- When 1000 A flows, a magnet pulls this part and it must knock a breaker's trip bar round by at least 6.5°.
- Datum: its hinge axis, a 2 mm pin in a plastic housing. The housing is 15 wide between the places where the pin is free.
- Magnet: two pole faces, each 2 wide, centred at ±8, from 7 to 18.2 below the hinge. They allow a swing of 10°.
- Rest: a housing face 5 from the hinge on the magnet's side.
- Spring: 3.8 outside, 7 above the hinge, pushing towards the magnet's side with 5.2 N.
- Trip bar: axis 33 above the hinge. Its blade hangs from 27 down to 19 above the hinge, with its face 3.2 to the magnet's side.
- A 2 mm calibration screw crosses 24 above the hinge and must stay clear.
- Life 10,000 operations in warm air; 300,000 a year.

The part is a two-armed lever: the magnet pulls below the hinge and the top strikes the bar. It must be magnetic, so I stamp and bend it from 1.5 mm low-carbon steel and zinc plate it.

The lower end is 18 wide and covers both pole faces to their outer edges. Its pull acts about 12.6 below the hinge. The top reaches 20.8 above it, so the stroke at the bar is 1.65 times that at the magnet.

At rest the top stands 5 - 3.2 = 1.8 from the blade. A swing of 10° moves it 20.8 x sin 10° = 3.6. The remaining 1.8, at 12.2 from the bar's axis, turns the bar over 8°, enough for the 6.5° with some play. The top overlaps the blade by 1.8 and still passes more than 1 below the calibration screw.

Two ears, bent from the same sheet, stand 15.4 apart and straddle the housing with 0.2 on each side. Their 2.1 holes turn freely on the pin. Above the spring the plate tapers to 6 wide.

CAD program (build123d, mm):

```python
"""Armature."""

from build123d import *

CUT = Mode.SUBTRACT
PLAY = 0.1
POLE_W = 21
IRON_T = 2
CORE_X = 8
POLE_FACE = (-18.2, -7)
ARMATURE_PIN = 2
ARMATURE_T, ARMATURE_R, ARMATURE_X, ARMATURE_BACK = 1.5, 0.8, 8.45, -5
ARMATURE_PATH = [(-ARMATURE_X, 3.3), (-ARMATURE_X, ARMATURE_BACK - ARMATURE_T / 2),
                 (ARMATURE_X, ARMATURE_BACK - ARMATURE_T / 2), (ARMATURE_X, 3.3)]


def rounded(*corners, r=0, mode=Mode.ADD):
    """Sketches a polygon with corners of radius r; a third number gives a corner its own."""
    points, bends = [Vector(*tuple(c)[:2]) for c in corners], []
    for before, point, after, corner in zip(points[-1:] + points, points, points[1:] + points, corners):
        radius = corner[2] if isinstance(corner, tuple) and len(corner) == 3 else r
        a, b = (before - point).normalized(), (after - point).normalized()
        run, middle = radius * (a + b).length / (a - b).length, radius * (2 / (a - b).length - 1)
        bends.append([point + a * run, point + (a + b).normalized() * middle, point + b * run] if radius else [point])
    with BuildLine(mode=Mode.PRIVATE) as outline:
        for bend, following in zip(bends, bends[1:] + bends):
            if len(bend) > 1:
                ThreePointArc(*bend)
            Line(bend[-1], following[0])
    make_face(outline.edges(), mode=mode)


def strip(path, t, r):
    """Sketches the section of a bent strip from its middle line."""
    with BuildLine(mode=Mode.PRIVATE) as middle:
        FilletPolyline(*path, radius=r + t / 2)
    trace(middle.line, t)


def both_sides(edge):
    return [*edge, *[(-x, y) for x, y in reversed(edge)]]


flat, wing = ARMATURE_X - ARMATURE_T / 2 - ARMATURE_R, CORE_X + IRON_T / 2
with BuildPart() as armature:
    with BuildSketch():
        strip(ARMATURE_PATH, ARMATURE_T, ARMATURE_R)
    extrude(amount=3.3, both=True)
    with BuildSketch(Plane.XZ.offset(-ARMATURE_BACK)):
        edge = [*[(wing, z) for z in POLE_FACE], (flat, POLE_FACE[1]), (flat, 9), (3, 13), (3, 20.8)]
        rounded(*both_sides(edge), r=0.8)
    extrude(amount=ARMATURE_T)
    with BuildSketch(Plane.YZ):
        Circle((ARMATURE_PIN + PLAY) / 2)
    extrude(amount=POLE_W, both=True, mode=CUT)

result = armature.part
```
